This upright side plate carries one tilt pivot of a benchtop welding positioner and the control box on its outer side. From the pivot's centre (forward, up, in mm), it stands on a foot at 290 below, from -247 to -44. The pivot housing has a 48 mm spigot, a 76 mm flange outside and four M4 screws on a 64 mm circle. Tie bars with 12 mm spigots meet the plate at (-68, -243) and (-170, -161). Stop pins with spigots 14 mm across and 4 mm long sit at (-78, -32) and (-32, -78), each taking up to 3.8 kN from the tilting head, 18.5 mm inward of the plate's inner face. The box's M5 screws are at (-135, -199), (-45, -199), (-125, -95) and (-10, -95), and an M4 cable clip at (-172, -128). The table's rim passes 98 mm from the pivot, above and ahead. We need 400 a year.

With so many holes in one flat piece, laser-cut S235 is the natural choice. It is 5 mm thick: a stop pin's 3.8 kN on its 14 x 4 mm spigot then presses at 68 MPa. Bending asks far more: the load acts 21 mm from the middle of the plate's thickness, and 3.8 kN x 21 mm is 80 Nm. With a 4 mm fillet round the 20 mm pin, so 14 mm from its axis, the plate sees about 0.95 x 80,000 / (14 x 5²) = 217 MPa at the weld's edge. S235 yields at 235 MPa, so the plate must not be thinner nor that fillet smaller.

The plate's base ends 44 mm behind the pivot, so front and rear edges lean forward 20° to reach it. The top edge is 47 mm above the pivot and the nose 60 mm ahead, both well inside the table's 98 mm sweep. The upper corners have 8 mm radii.

Welding pulls the plate, so the precise seats come last. A 78 mm ring round the pivot is faced 0.5 mm deep on the outside, and the pivot and tie bar holes are bored in the same set-up. That leaves 4.5 mm for the M4 threads.

The stop pins' holes are 14.3 mm, which gives their spigots room for welding. The box screws get plain 5.5 mm holes.

CAD program (CadQuery, mm):

```python
"""Near plate: x runs forward from the pivot, y up from the bench, z outward from the inner face."""

import math
import cadquery as cq

PIVOT_Z = 333  # tilt axis above the bench
SPOT_FACE = 0.5  # seats on welded plates are faced this deep after welding
WELD_GAP = 0.3
CLEAR = {3: 3.4, 4: 4.5, 5: 5.5, 6: 6.6, 8: 9}
FOOT_SIDE = 40
PAD_T = 3
FOOT_TOP = PAD_T + FOOT_SIDE
PLATE_T = 5
PLATE_R = 8
LEAN = 20
PLATE_REAR, PLATE_FRONT, PLATE_TOP = -247, -44, 380
NOSE_Z, BROW_X = 329, 24
TIE_SPIGOT = 12
TIE_BARS = [(-68, 90), (-170, 172)]
STOP_D = 20
STOP_SPIGOT = 14
STOP_ARM = 78
CLIP_AT = (-172, 205)  # motor lead clip
HOUSING_D = 76
HOUSING_SPIGOT = 48
HOUSING_PCD = 64
HOUSING_SEAT_D = HOUSING_D + 2
CHEEK_Z = -22
BOX_SCREWS = [(-135, 134), (-45, 134), (-125, 238), (-10, 238)]


def polar(radius, angle):
    return radius * math.cos(math.radians(angle)), radius * math.sin(math.radians(angle))


def circle_of(diameter, count, start=0):
    return [polar(diameter / 2, start + k * 360 / count) for k in range(count)]


def leaning(x, z):
    """Where the plate's edge that starts at x on the foot passes height z."""
    return x + (z - FOOT_TOP) * math.tan(math.radians(LEAN)), z


HOUSING_SCREWS = [(x, PIVOT_Z + z) for x, z in circle_of(HOUSING_PCD, 4, 45)]
STOP_PINS = [(-STOP_ARM, PIVOT_Z + CHEEK_Z - STOP_D / 2), (CHEEK_Z - STOP_D / 2, PIVOT_Z - STOP_ARM)]

plate = (
    cq.Workplane("XY")
    .polyline([(PLATE_REAR, FOOT_TOP), (PLATE_FRONT, FOOT_TOP), leaning(PLATE_FRONT, NOSE_Z), (BROW_X, PLATE_TOP), leaning(PLATE_REAR, PLATE_TOP)])
    .close()
    .extrude(PLATE_T)
    .edges("|Z and (not <Y)")
    .fillet(PLATE_R)
)

result = (
    plate.faces(">Z")
    .workplane(origin=(0, 0, PLATE_T))
    .pushPoints(TIE_BARS)
    .hole(TIE_SPIGOT)
    .pushPoints(HOUSING_SCREWS)
    .hole(4)
    .pushPoints(STOP_PINS)
    .hole(STOP_SPIGOT + WELD_GAP)
    .pushPoints(BOX_SCREWS)
    .hole(CLEAR[5])
    .pushPoints([CLIP_AT])
    .hole(4)
    .pushPoints([(0, PIVOT_Z)])
    .cboreHole(HOUSING_SPIGOT, HOUSING_SEAT_D, SPOT_FACE)
)
```
